- In a pallet truck's lift, a turning cross tube pushes a rod in each fork. A pair of these levers, one each side of the rod's eye, makes the link between them.
- Datum: tube axis. The tube is steel, 50 mm in diameter, and turns 17° either way.
- The rod's pin is 20 mm, 46 below the tube axis. A 4 mm spring pin, 15.5 from the pin's axis, keeps it from turning.
- Rod force: 30 kN at the relief valve's limit, shared by two levers, within 18° of square to the lever.
- Room: a plate stands 38 behind the axis; with the forks down, the floor is 92 below it.
- 480 a year.

Each lever carries 15 kN on a short arm. A 10 mm S355 plate, laser-cut and welded round the tube, does this without any forming.

The outline is a band round two circles. The upper one, of 31 mm radius, leaves a ring of nearly 6 mm round the 50.2 mm tube hole. The lower one, of 18, leaves 8 mm round the pin and stays clear of the plate behind.

Just below the tube, 30 mm from its axis, the lever is 47 mm wide. There 15 kN × 16 mm / 3,680 mm³ gives 65 MPa. The pin presses on its bore with 15,000 / (20 × 10) = 75 MPa.

The spring pin's hole stands at 45° to the lever. Straight above the pin it would come within 3.5 mm of the tube, in the way of the weld.

The spring pin's hole is drilled: at 4 mm in a 10 mm plate it is too narrow for the laser to cut true enough to grip the pin.

Only the pin's bore is reamed after welding, in line through both levers of the pair.

The model, in FreeCAD:

```python
"""Rod lever."""

import math
import FreeCAD as App
import Part
from FreeCAD import Vector

LUG_T = 10
LEVER = 46
TUBE_D = 50
PIN_D = 20
LOCK_OFF = 5.5
LOCK_D = 4
LEAD_IN = 0.5


def polar(r, degrees, centre=(0, 0)):
    return centre[0] + r * math.cos(math.radians(degrees)), centre[1] + r * math.sin(math.radians(degrees))


def lock_hole(plate, at=(0, 0), d=PIN_D):
    """The hole for the spring pin beside a pin's bore."""
    return LOCK_D, polar(d / 2 + LOCK_OFF, LOCK_ANGLE[plate], at)


LOCK_ANGLE = dict(cheek=60, tower=-90, link_lug=0, lever=45, pivot=-30, horn=0, rocker=180, cylinder_lug=90, rib=0, entry=90)  # where each plate has its spring pin


def belt(*circles):
    """The outline of a band drawn anticlockwise round circles (x, y, r)."""
    leaves = []
    for (x0, y0, r0), (x1, y1, r1) in zip(circles, (*circles[1:], circles[0])):
        leaves.append(math.degrees(math.atan2(y1 - y0, x1 - x0) - math.acos((r0 - r1) / math.hypot(x1 - x0, y1 - y0))))
    edges = []
    for k, (x, y, r) in enumerate(circles):
        meets, following = leaves[k - 1], circles[(k + 1) % len(circles)]
        start = Vector(*polar(r, leaves[k], (x, y)), 0)
        if r:
            middle = meets + (leaves[k] - meets) % 360 / 2
            edges.append(Part.Arc(Vector(*polar(r, meets, (x, y)), 0), Vector(*polar(r, middle, (x, y)), 0), start).toShape())
        end = Vector(*polar(following[2], leaves[k], following[:2]), 0)
        edges.append(Part.LineSegment(start, end).toShape())
    return Part.Face(Part.Wire(edges))


shape = belt((0, 0, 31), (0, -LEVER, 18))
t = LUG_T
reamed = [(PIN_D, (0, -LEVER))]
plain = [(TUBE_D + 0.2, (0, 0)), lock_hole("lever", (0, -LEVER))]

shape.translate(Vector(0, 0, -t / 2))
plate = shape.extrude(Vector(0, 0, t))
for d, at in reamed + plain:
    plate = plate.cut(Part.makeCylinder(d / 2, t + 2, Vector(*at, -t / 2 - 1)))
for d, at in reamed:
    plate = plate.cut(Part.makeCone(d / 2, d / 2 + LEAD_IN, LEAD_IN, Vector(*at, t / 2 - LEAD_IN)))

result = plate
Part.show(result)
```
